A model submersible of up to 10 kg stands on a light rod frame. This piece is the port runner, which also reaches forward under a sample basket. Positions are in mm from its aft end.

- Two upright posts carry the hull, at 14 and 225. Each is 6 mm across, with a 2 mm peg, 3 mm long, on its lower end. Together with two posts on the other runner they take the boat's weight, about 25 N each.
- Two 4 mm cross rods lie over it at 254 and 302, hollowed to fit a 4 mm round runner.
- The basket is centred at 377, rests on top and weighs 0.65 N. Over the runner its floor reaches from 340 to 414, and should be borne nearly to its front edge.
- The runner lies flat on a table, and nothing may stand out below it.
- The frame is torch-brazed, painted and used in pool water.
- 12 a year.

The cross rods are hollowed for a 4 mm round, so I use plain 4 mm rod, cut to 410 mm, which ends 4 mm inside the basket's front edge. Stainless 316 brazes well and survives scratches in the paint, which a runner is sure to get.

On a flat table the rod bears along its length and the posts press straight down through it, so the boat's weight hardly bends it. The forward end carries its share of the basket: even the whole 0.65 N at 75 mm beyond the last cross rod gives 49 N·mm, or about 8 MPa.

The posts must stand upright and in the right place while the frame is brazed. I drill a 2.1 mm hole for each peg, right through the rod at 14 and 225 mm, in a jig. That leaves 0.05 mm all round for the braze to run in. The 3 mm peg ends 1 mm short of the underside, so nothing touches the table but the rod.

The part in CadQuery (millimetres):

```python
"""Long skid."""

import cadquery as cq

FRAME_D = 4
SKID_AFT = -270
BASKET_REACH = 140
FRAME_POSTS = (-45, -256)

LONG_SKID_L = BASKET_REACH - SKID_AFT
POST_PEG_HOLE = 2.1

peg_holes = (
    cq.Workplane("XY")
    .pushPoints([(x - SKID_AFT, 0) for x in FRAME_POSTS])
    .circle(POST_PEG_HOLE / 2)
    .extrude(FRAME_D, both=True)
)

result = cq.Workplane("YZ").circle(FRAME_D / 2).extrude(LONG_SKID_L).cut(peg_holes)
```
